A console table's loose stone slab, 903 x 343 mm and 20 thick, needs a border along the back that carries it and keeps it from sliding off. We build 500 a year. The table's outline is 915 x 355 mm, and similar borders meet this one at both corners. Measured up from the tops of the 12 mm square legs, which stand flush in the corners, the slab's underside is at 11 mm. At least 8 mm of its edge must show. Three cross bars, 20 wide and 4 thick, bring its load in at mid-length and 400 mm to either side, with their undersides at 4 mm; the slab lies on 3 mm thick pads on these bars. The worst load is 330 N at mid-length. An anti-tip strap, 1.5 mm thick, is held on the outside by an M4 x 8 screw and a 1.6 mm washer, 100 mm left of the middle as seen from behind.

An angle does both jobs: its flat leg is a ledge for the cross bars, and its upright leg fences the slab. I take 30 x 20 x 4 in S235 with the 20 mm leg upright. The load gives 330 × 903 / 4 = 74.5 N m, or 190 MPa; a 20 x 20 x 3 angle would reach 257, past its yield of 235. The upright stands 2 mm clear of the stone and leaves 11 mm of its edge in view.

The rail is sawn from stock with a 45 degree mitre at each end, 915 mm over the heel, so the corners weld into a closed border. The strap's hole is tapped M4 straight through the 4 mm upright. It lies 7.5 mm up, midway between the ledge and the slab's underside, so the screw's tip, which comes 0.9 mm through, passes below the stone.

The part in CadQuery (millimetres):

```python
"""Back top rail."""

import cadquery as cq

LENGTH = 915
RAIL_H = 20
LEDGE, RAIL_T = 30, 4                   # top rails: EN 10056 angle 30 x 20 x 4, its ledge under the stone
BEARER_H = 4
SCREW_D = 4
STRAP_Y = 100
PAD_H = 3
STRAP_Z = RAIL_T + (BEARER_H + PAD_H) / 2           # on the rail, midway between its ledge and the stone


def top_rail(length):
    """Angle, mitred at both ends: its heel along x, its ledge toward +y."""
    piece = (
        cq.Workplane("XY")
        .polyline([
            (-length / 2, 0),
            (length / 2, 0),
            (length / 2 - LEDGE, LEDGE),
            (-length / 2 + LEDGE, LEDGE),
        ])
        .close()
        .extrude(RAIL_H)
    )
    inside = (
        cq.Workplane("XY", origin=(0, RAIL_T, RAIL_T))
        .box(length, LEDGE, RAIL_H, centered=(True, False, False))
    )
    return piece.cut(inside)


strap_hole = (                          # M4 for the wall strap
    cq.Workplane("XZ", origin=(-STRAP_Y, 0, STRAP_Z))
    .circle(SCREW_D / 2)
    .extrude(-RAIL_T)
)
rail = top_rail(LENGTH).cut(strap_hole)

result = rail
```
